Two of these rub the wheel's rim in a bicycle brake, one on each side, so 120,000 are needed a year. They wear out and are replaced by sliding them from their holder. The same part should fit the left and right holders.

- The holder is 53 mm long. Its channel has a 6.2 mm mouth through 1 mm lips, then a track 8 mm wide and 2 mm deep. It is open at the rear; at the front it ends round, centred 21 mm ahead of the middle.
- An M3 screw crosses the track 12 mm behind the middle, from the left in one holder and the right in the other, and must lock the pad in.
- A wheel guide stands 0.8 mm ahead of the lips and must stay off the rim for the first 2.5 mm of wear.
- Press up to 890 N, forward drag 350 N, often in rain.

Rubber grips a wet rim and can be moulded with its tongue in one piece; I choose EPDM, which stands weather. It is pressed and vulcanised.

A T-shaped tongue slides under the lips with 0.05 mm of play a side. Its round front end meets the end of the track, which takes the drag. At the rear, a cap covers the open channel. A 3.3 mm notch runs right across the tongue, so the screw finds it from either side and one pad suits both holders.

The pad stands 5 mm proud of the lips, 4.2 mm ahead of the guide, which leaves room for wear and some tilt. The braking face is 51 mm long and 10.8 mm wide at the middle, and it broadens toward the holder. Four chevron grooves, 1.8 mm wide along the pad and 1.5 mm deep, lead water off the face. Rounded corners help the pad out of the mould.

The part in FreeCAD (millimetres):

```python
"""Pad. Its tongue slides into the holder until the cap at its rear end covers the track."""

import math
import FreeCAD as App
import Part
from FreeCAD import Vector

SHOE_L = 53
LIP_Y = 5
LIP_T, TRACK_W, TRACK_T, NECK_W, TRACK_END = 1, 8, 2, 6.2, -21  # T-slot for the pad, closed at the front
FLOOR_Y = LIP_Y + LIP_T + TRACK_T
PAD_SCREW_D = 3
PAD_SCREW_AT = (-6, FLOOR_Y - 0.5, 12)
PAD_PLAY, PAD_STEP = 0.05, 0.3
PAD_FACE, PAD_BASE = (10.8, 8.4, -25.5, 25.5, 2.5), (11.8, 9, -26.5, 28, 1.5)  # width at the middle and the ends, front, rear, arch of the rear
GROOVES, GROOVE_PITCH, GROOVE_W, GROOVE_DEPTH, GROOVE_ANGLE, GROOVE_Z = 4, 10.4, 1.8, 1.5, 37, 3


def track(width, y0, y1):
    """A slot along the holder from y0 to y1, round at the closed end."""
    r = width / 2
    end = Part.Arc(
        Vector(-r, y0, TRACK_END), Vector(0, y0, TRACK_END - r), Vector(r, y0, TRACK_END)
    ).toShape()
    sides = Part.makePolygon([
        Vector(r, y0, TRACK_END),
        Vector(r, y0, SHOE_L / 2),
        Vector(-r, y0, SHOE_L / 2),
        Vector(-r, y0, TRACK_END),
    ])
    return Part.Face(Part.Wire([end] + sides.Edges)).extrude(Vector(0, y1 - y0, 0))


def pad_section(y, width, end_width, front, rear, arch, fillet=1):
    x, z0, z1 = end_width / 2, front + 1, rear - arch
    corners = [Vector(x, y, z0), Vector(x, y, z1), Vector(-x, y, z1), Vector(-x, y, z0)]
    middles = [Vector(width / 2, y, 0), Vector(0, y, rear), Vector(-width / 2, y, 0), Vector(0, y, front)]
    circles = [
        Part.Arc(corners[i], middles[i], corners[(i + 1) % 4]).toShape().Curve for i in range(4)
    ]

    # each corner fillet touches the arcs before and after it from inside
    rounds = []
    for i in range(4):
        c1, c2 = circles[i - 1].Center, circles[i].Center
        r1, r2 = circles[i - 1].Radius - fillet, circles[i].Radius - fillet
        dist = (c2 - c1).Length
        along = (c2 - c1) * (1 / dist)
        a = (dist**2 + r1**2 - r2**2) / (2 * dist)
        center = c1 + along * a + along.cross(Vector(0, 1, 0)) * math.sqrt(r1**2 - a**2)
        out1 = (center - c1) * (1 / r1)
        out2 = (center - c2) * (1 / r2)
        out = out1 + out2
        rounds.append((
            center + out1 * fillet,
            center + out * (fillet / out.Length),
            center + out2 * fillet,
        ))

    edges = []
    for i in range(4):
        edges.append(Part.Arc(*rounds[i]).toShape())
        edges.append(Part.Arc(rounds[i][2], middles[i], rounds[(i + 1) % 4][0]).toShape())
    return Part.Wire(edges)


width, end_width, front, rear, arch = PAD_BASE
drop = width * math.tan(math.radians(GROOVE_ANGLE))

cap = Part.makeBox(width, FLOOR_Y - LIP_Y, 5, Vector(-width / 2, LIP_Y, SHOE_L / 2))
outline = Part.Face(
    pad_section(LIP_Y, width, end_width + PAD_STEP, front, rear + PAD_STEP, arch)
).extrude(Vector(0, FLOOR_Y - LIP_Y, 0))
body = Part.makeLoft([pad_section(0, *PAD_FACE), pad_section(LIP_Y, *PAD_BASE)], True)

grooves = []
for i in range(GROOVES):
    z = GROOVE_Z + (i - (GROOVES - 1) / 2) * GROOVE_PITCH
    groove_section = Part.makePolygon([
        Vector(0, 0, z),
        Vector(-width, 0, z - drop),
        Vector(-width, 0, z - drop - GROOVE_W),
        Vector(0, 0, z - GROOVE_W),
        Vector(width, 0, z - drop - GROOVE_W),
        Vector(width, 0, z - drop),
        Vector(0, 0, z),
    ])
    grooves.append(Part.Face(groove_section).extrude(Vector(0, GROOVE_DEPTH, 0)))

# notch for the pad screw
notch = Part.makeBox(
    width,
    TRACK_T + 0.1,
    PAD_SCREW_D + 0.3,
    Vector(-width / 2, FLOOR_Y - (TRACK_T + 0.1), PAD_SCREW_AT[2] - (PAD_SCREW_D + 0.3) / 2),
)

result = (
    track(NECK_W - 2 * PAD_PLAY, LIP_Y, FLOOR_Y)
    .fuse(track(TRACK_W - 2 * PAD_PLAY, LIP_Y + LIP_T + PAD_PLAY, FLOOR_Y))
    .fuse(cap)
    .common(outline)
    .fuse(body)
    .cut(grooves)
    .cut(notch)
    .removeSplitter()
)
Part.show(result)
```
